The rear end of a robot joint's motor needs a wall that holds the shaft bearing and carries brake and encoders. Datum: the end face of the motor's tube is z 0, rearward is +, mm.

- Tube: bore 85, outside 91. Three radial M3 at 90°, 210° and 330°, z −4.5; a cable clip's M3 at 105°.
- Windings end at z −8.5; the space within 65 diameter is free to z −11.
- Bearing 30 × 42 × 7 from z −11, with a 2 mm wave spring behind it, 75 N.
- Brake, 70 across, on z 1.5: three M3 at radius 31.5, from 0°.
- Encoder carrier: skirt 87.97, on z 1.5. Three M3 at radius 39.5, from 30°.
- The motor's lead leaves at 170°, radius 39, with its plug already on; grommet hole 6.
- 1,500 a year.

The air gap and the encoders both depend on this plate running true, so bearing seat and spigot are turned in one chucking, from 6061-T6 bar.

The 84.97 mm spigot slides 7.5 mm into the motor's tube. A 48 mm boss reaches inside the windings, which lets the bearing sit deep and keeps the joint short. Its seat is 42.02 mm, free enough for the spring to push the bearing forward.

The plate is 9 mm thick and gives the brake and encoder screws full threads. Behind it a 3 mm high rim, bored 88 mm, centres the encoder carrier without dowels. The lead's 6 mm hole opens to the edge through a 5 mm throat: the lead is laid in sideways, and its plug never has to pass a hole.

The model, in build123d:

```python
"""Large bearing plate. z runs rearward as in the brief, but the end face of the motor's tube, the brief's z 0, lies at z 96.5 here."""

from math import cos, radians, sin
from build123d import *

class Sizes:
    """A list of named sizes."""

    def __init__(self, **sizes):
        self.__dict__.update(sizes)


SLIP = 0.03
RING_PLAY = 0.02
LEAD = 0.4  # lead-in chamfers
PITCH = {2.2: -0.8, 2.5: 0.45, 3: 0.5, 4: 0.7, 5: 0.8, 6: 1, 8: 1, 10: 0.75, 20: 1.5}  # 2.2 cuts its own thread
NECK_PLAY = 0.07
SEAL_STEP = 0.5
SEAL_LAND = 1
JOINT_GAP = 0.5
BAND_SHEET = 0.8
SHIM = 0.15
CUP_PILOT = 1.5
GROMMET_WEB = 1.5
GROMMET_LIP = 2
RING_WIDE = 13
RING_PROUD = 2
CASE_FLANGE = 5
BEARING_WIDE = 7
SEAL_WIDE = 4
CARRIER_WALL = 3
CARRIER_FLOOR = 11
PILOT_RIM = 3
PLATE_SPIGOT = 7.5
PLATE_THICK = 9
PLATE_SCREW_AT = 3
ENCODER_HUB = 3.5
ENCODER_GAP = 0.5
ENCODER_PLATE = 5
V_COLLAR = Sizes(high=1.5, wide=2)  # on the cable tube, behind the V-ring
READER = Sizes(inner=17, outer=29.5, thick=3.5, span=50, screw_r=26, screws=(-18, 18), angles=(232, 307))
ENCODER_SCREWS = (30, 150, 270)
BRAKE_SCREWS = (0, 120, 240)
PLATE_SCREWS = (90, 210, 330)
BOARD_POST = 12
MOTOR_LEAD = 170
LEAD_NOTCH = Sizes(d=6, throat=5, grommet=6)
CLIP = Sizes(d=6, wide=10, thick=1.2, foot=2.6, reach=11, end=4, angle=105)
CLIP_HIGH = CLIP.d / 2 + CLIP.thick
BOARD_THICK = 1.6


def gland(bore, start, cord, wide, deep):
    """An O-ring's groove in a piston that fits a bore."""
    return Sizes(bore=bore, start=start, cord=cord, wide=wide, root=bore - 2 * deep, seat=Pos(0, 0, start + wide / 2))


def cartridge(**sizes):
    """The sizes of one drive, with the stations along its axis."""
    j = Sizes(**sizes)
    j.neck_d, j.neck = 2 * (j.r - BAND_SHEET), j.band - JOINT_GAP
    j.reach, j.seal_bore = j.neck + 1, j.spigot - 2 * SEAL_STEP
    j.neck_gland = gland(j.seal_bore, SEAL_LAND - j.reach, *j.neck_seal)
    j.pilot = j.reach - SEAL_LAND - j.neck_gland.wide - 1.3
    j.grommet_z = j.front - GROMMET_LIP - GROMMET_WEB
    j.flange_end, j.clip_r = -JOINT_GAP - j.reach, j.dish / 2 + CLIP.end
    j.loop_r, j.loop_z = j.clip_r - CLIP.reach, j.flange_end - CLIP_HIGH
    j.cup_z = j.front + RING_WIDE
    j.roller_z = (j.front + RING_PROUD + j.cup_z) / 2
    j.shim_z = j.cup_z - CUP_PILOT
    j.boss_z = j.shim_z + SHIM + j.boss_thick
    j.seat_z = j.cup_z + CASE_FLANGE
    j.spline_z = j.cup_z + j.cup_long
    j.carrier_z = j.spline_z + j.spline_wide
    j.carrier_d = j.stator + 2 * CARRIER_WALL
    j.tie_seat = j.carrier_z + CARRIER_FLOOR - j.screw - 0.5
    j.seat_d = j.case_d + 1
    j.bearing_z = j.carrier_z + 1 + SEAL_WIDE
    j.stack_z = j.carrier_z + CARRIER_FLOOR + 1 + j.coil
    j.rear_bearing_z = j.stack_z + j.stack + 3
    j.plate_z = j.stack_z + j.stack + j.coil + 1
    j.brake_z = j.plate_z + PLATE_THICK
    j.encoder_z = j.brake_z + j.post
    j.square_z, j.shaft_end = j.brake_z - 0.5, j.encoder_z - READER.thick - ENCODER_GAP + ENCODER_HUB
    j.ring_z = j.encoder_z + ENCODER_PLATE + READER.thick + ENCODER_GAP - ENCODER_HUB
    j.board_z = j.encoder_z + ENCODER_PLATE + BOARD_POST
    j.tube_end = j.board_z - 4
    j.board_top = j.board_z + BOARD_THICK
    j.post_r, j.lead_r = j.stator / 2 - 3, j.stator / 2 - 3.5
    j.shaft_bore = j.tube_d + 1
    j.v_long, j.v_collar = 1.5 * j.v_ring, j.tube_d + 2 * V_COLLAR.high
    return j


LARGE = cartridge(
    name="Large", r=58, band=13, spigot=102, mouth_bore=110, track=100, front=2, count=8, screw=4, neck_screws=20, flange_play=NECK_PLAY, out_screw=5, out_pcd=58, dish=76, web=6,
    ring_d=90, ring_flange=3.5, rollers=74, case_d=91, case_bore=83, ledge=10, flange_d=108, flange_pcd=100, seat_long=10,
    teeth_d=63.5, cup_long=22, spline_d=85, spline_wide=10, spline_pcd=75, tie_head=7.9, boss_d=40, boss_thick=5, boss_pcd=30, boss_pins=2,
    tube_d=22, tube_seat=20, tube_journal=20, ring_seat=19, tube_bore=16, tube_bearing=27, v_ring=4, nose_d=28, tail_d=26, flat=0.8,
    stator=85, stack=18, coil=5.5, rim=2.2, air_gap_d=63, rotor_bore=51, journal=30, bearing_d=42, seal_d=37, wave=(41.6, 35, 0.5, 2), wire=1.9, lead_bore=4.2,
    brake_d=70, brake_long=16.5, brake_seat=10, post=25, encoder_plate_d=88, ratio=100, rated=133, peak=204, speed=180,
    neck_seal=(1.5, 2, 1.2), grommet=Sizes(hole=20, bore=15, d=25), lengths=Sizes(tie=25, cup=12, output=12, seat=16, brake=16, encoder=35))
FLIP = Rot(180, 0, 0)


def polar(r, angle, z=0):
    return Vector(r * cos(radians(angle)), r * sin(radians(angle)), z)


def half_section(points):
    """The half section of a round piece through (diameter, z) corners."""
    with BuildSketch(Plane.XZ) as section:
        with BuildLine():
            Polyline([(d / 2, z) for d, z in points], close=True)
        make_face()
    return section.sketch


def stepped(z, *steps, inside=False, lead=LEAD):
    """Corners of a shaft or bore that starts at z and runs through (diameter, up to z) steps, with a lead-in on every edge."""
    way, corners = -1 if inside else 1, []
    for k, (d, end) in enumerate(steps):
        before, after = (lead if not 0 <= n < len(steps) else min(lead, way * (d - steps[n][0]) / 4) for n in (k - 1, k + 1))
        corners += [(d - 2 * way * before, z), (d, z + before)] if before > 0 else [(d, z)]
        corners += [(d, end - after), (d - 2 * way * after, end)] if after > 0 else [(d, end)]
        z = end
    return corners


def turned(profile):
    outside, bore = profile
    return half_section(outside + bore[::-1])


def on_face(r, angles, z, below=False):
    """Places on a bolt circle; their z points out of the face."""
    return [Pos(polar(r, a, z)) * (FLIP if below else Pos()) for a in angles]


def on_rim(r, angles, z):
    return [Rot(0, 0, a) * Pos(r, 0, z) * Rot(0, 90, 90) for a in angles]


def drilled(places, d, depth, **more):
    """A set of holes. thread: (size, depth); counterbore: (diameter, depth); sink: the countersink's diameter; reamed: its depth; tip: the drill's point, in diameters."""
    return Sizes(**{"places": places, "d": d, "depth": depth, "thread": None, "counterbore": None, "sink": 0, "reamed": 0, "tip": 0.3, **more})


def tapped(places, size, depth):
    return drilled(places, size - PITCH[size], depth + 3 * PITCH[size], thread=(size, depth))


def cut_holes(sets, at=Pos()):
    """Sinks the holes into the part that is being built."""
    for h in sets:
        if h.sink:
            mouth = [(h.sink, 1), (h.sink, 0), (h.d, (h.d - h.sink) / 2)]
        elif step := h.thread or h.counterbore or (h.reamed and (h.finished, h.reamed)):
            mouth = [(step[0], 1), (step[0], -step[1]), (h.d, -step[1])]
        else:
            mouth = [(h.d, 1)]
        section = half_section([(0, 1), *mouth, (h.d, -h.depth), (0, -h.depth - h.tip * h.d)])
        with Locations(*[at * place for place in h.places]):
            add(Solid.revolve(section.face(), 360, Axis.Z), mode=Mode.SUBTRACT)


def bearing_plate_profile(j):
    """Its rim centres the encoder plate."""
    start, end = j.rear_bearing_z + 0.5, j.brake_z + PILOT_RIM
    return (stepped(start, (j.bearing_d + 6, j.plate_z), (j.stator - SLIP, j.plate_z + PLATE_SPIGOT), (j.carrier_d, end)),
            stepped(start, (j.bearing_d + RING_PLAY, j.rear_bearing_z + BEARING_WIDE + j.wave[3]), (j.journal + 4, j.brake_z), (j.encoder_plate_d, end), inside=True))


def bearing_plate_holes(j):
    return [tapped(on_face(j.post_r, ENCODER_SCREWS, j.brake_z) + on_face(j.brake_d / 2 - 3.5, BRAKE_SCREWS, j.brake_z), 3, PLATE_THICK + 4),
            drilled(on_face(j.lead_r, [MOTOR_LEAD], j.brake_z), LEAD_NOTCH.d, PLATE_THICK + 0.5),
            tapped(on_rim(j.stator / 2, (*PLATE_SCREWS, CLIP.angle), j.plate_z + PLATE_SCREW_AT), 3, 6.5)]


j = LARGE

with BuildPart() as plate:
    revolve(turned(bearing_plate_profile(j)), Axis.Z)
    cut_holes(bearing_plate_holes(j))
    with Locations(Rot(0, 0, MOTOR_LEAD) * Pos(j.lead_r, 0, j.plate_z)):  # the notch is open to the rim, so that the motor's lead is laid in with its plug on
        Box(10, LEAD_NOTCH.throat, PLATE_THICK + PILOT_RIM, align=(Align.MIN, Align.CENTER, Align.MIN), mode=Mode.SUBTRACT)

result = plate.part
```
